A small take-out robot has a body that slides up and down a fixed post. While its clamp is slack, the body hangs on an M8 screw jack, and this piece on top of the post is the jack's fixed nut.

- Post: 40 mm outside, 20 mm bore, with two M5 threads in its top face at x = ±15, y = 0 from its axis.
- Jack rod: M8, vertical, at x = −36, y = 12. It turns in this piece and must not slip back.
- Load: 140 N downward on the rod.
- Room: an upright sheet stands at y = 21, and a roof is 31 mm above the post's top when the body is lowest. Once the body is raised more than 82 mm, its power supply stands beside this piece, with its face at x = −45.
- Indoors, in an oily moulding shop. 300 a year.

The rod hangs 38 mm from the post's axis, so the cap is a flat lever with a thread at its end. I cut it from 10 mm S235 by laser and tap the M8 hole. The thickness comes from the thread: 10 mm gives eight turns at 1.25 mm pitch. Strength would allow much less. At the post's rim the plate is about 29 mm wide, and 140 N at 18 mm makes only 5 MPa.

The outline is a 20 mm radius over the post and an 8 mm radius round the rod, joined by tangents. Both circles end at y = 20, which leaves 1 mm to the sheet behind. The small one ends at x = −44, 1 mm short of the power supply that passes it. Two 5.5 mm holes take the M5 screws. With 10 mm of plate there is room under the roof for their heads.

The part in CadQuery (millimetres):

```python
"""Post cap. The nut of the height jack."""

from math import acos, atan2, cos, hypot, pi, sin
import cadquery as cq

CLEAR = {3: 3.4, 4: 4.5, 5: 5.5, 6: 6.6, 8: 8.5, 10: 11}
POST_D = 40
JACK_AT = (-36, 12)
CAP_T = 10
CAP_NOSE_R = 8
CAP_SCREWS = [(-15, 0), (15, 0)]


def belt(a, a_r, b, b_r):
    """Two circles and what lies between their tangents."""
    dx, dy = b[0] - a[0], b[1] - a[1]
    along = atan2(dy, dx)
    spread = acos((a_r - b_r) / hypot(dx, dy))

    def rim(centre, radius, angle):
        return (centre[0] + radius * cos(angle), centre[1] + radius * sin(angle))

    return (
        cq.Workplane("XY")
        .moveTo(*rim(a, a_r, along + spread))
        .threePointArc(rim(a, a_r, along + pi), rim(a, a_r, along - spread))
        .lineTo(*rim(b, b_r, along - spread))
        .threePointArc(rim(b, b_r, along), rim(b, b_r, along + spread))
        .close()
    )


cap = (
    belt((0, 0), POST_D / 2, JACK_AT, CAP_NOSE_R)
    .extrude(CAP_T)
    .faces(">Z")
    .workplane(origin=(0, 0, CAP_T))
    .pushPoints(CAP_SCREWS)
    .hole(CLEAR[5])
    .pushPoints([JACK_AT])
    .hole(8)
)

result = cap
```
